The neutral of a 100 A busway plug has to get from its stab post to its wire lug, both bolted with M6 and level with each other. Taking the post's axis as datum, the lug's bolt is at (-72, -57.5) mm, on an insulating block with two 4.2 mm screws 34 mm either side of that bolt along x. The path first runs straight down a moulded channel 17.2 mm wide at its floor and later passes a bracing notch 17 mm wide. Live phase conductors and the earthed steel box are close by, and a fault current tries to throw the piece sideways. Quantity: 2,000 a year.

Both joints are level, so the strap stays flat: an L cut by laser from 3 mm copper, with no bends to set. At 16 mm wide it has 48 mm² and carries 100 A at 2.1 A/mm². Beside the 4.5 mm screw hole between post and lug, 34.5 mm² remain, or 2.9 A/mm² over a few millimetres, and the copper on both sides carries that heat away.

The joint faces are silver-plated and left bare. The rest has 0.25 mm of epoxy, because other conductors are near. Coated, the strap is 16.5 mm wide, which leaves about 0.3 mm a side in the notch and a little more in the channel. The notch can then catch it early if a fault pushes it sideways.

The inner corner has a 4 mm radius. The strap runs on past the lug to the second screw, so the block holds it on both sides of the wire's pull.

The model, in OpenSCAD:

```openscad
// Neutral strap.

$fn = 96;

HEAVY = 3;
M4_HOLE = 4.5;
M6_HOLE = 6.4;
STAB_X = 185;
STAB_PITCH = 25;
STABS = [for (k = [1.5, 0.5, -0.5, -1.5]) STAB_PITCH * k];
STRAP_W = 16;
STRAP_END = 7.5;
STRAP_TOP = 10;
STRAP_BEND_R = 4;  // inside of the bend
NEUTRAL_X = 113;
NEUTRAL_Z = -95;
NEUTRAL_SCREW = 34;
NEUTRAL_SCREWS = [for (s = [1, -1]) [s * NEUTRAL_SCREW, 0]];

x = NEUTRAL_X - STAB_X;
z = NEUTRAL_Z - STABS[3];
eps = 0.01;

function arc(centre, r, from, to, steps = $fn / 4) =
    [for (i = [0 : steps])
        let (a = from + (to - from) * i / steps)
        centre + r * [cos(a), sin(a)]];

// The outline of the strap: down from the top, then round the bend to the left.
module outline() {
    half = STRAP_W / 2;
    end = x - NEUTRAL_SCREW - STRAP_END;
    centre = [-half - STRAP_BEND_R, z + half + STRAP_BEND_R];
    polygon(concat(
        [[half, STRAP_TOP]],
        arc(centre, STRAP_BEND_R + STRAP_W, 0, -90),
        [[end, z - half], [end, z + half]],
        arc(centre, STRAP_BEND_R, -90, 0),
        [[-half, STRAP_TOP]]
    ));
}

module hole(d) {
    translate([0, 0, -eps])
        cylinder(d = d, h = HEAVY + 2 * eps);
}

difference() {
    linear_extrude(HEAVY)
        outline();
    for (p = [[0, 0], [x, z]])
        translate(p)
            hole(M6_HOLE);
    for (p = NEUTRAL_SCREWS)
        translate([x, z] + p)
            hole(M4_HOLE);
}
```
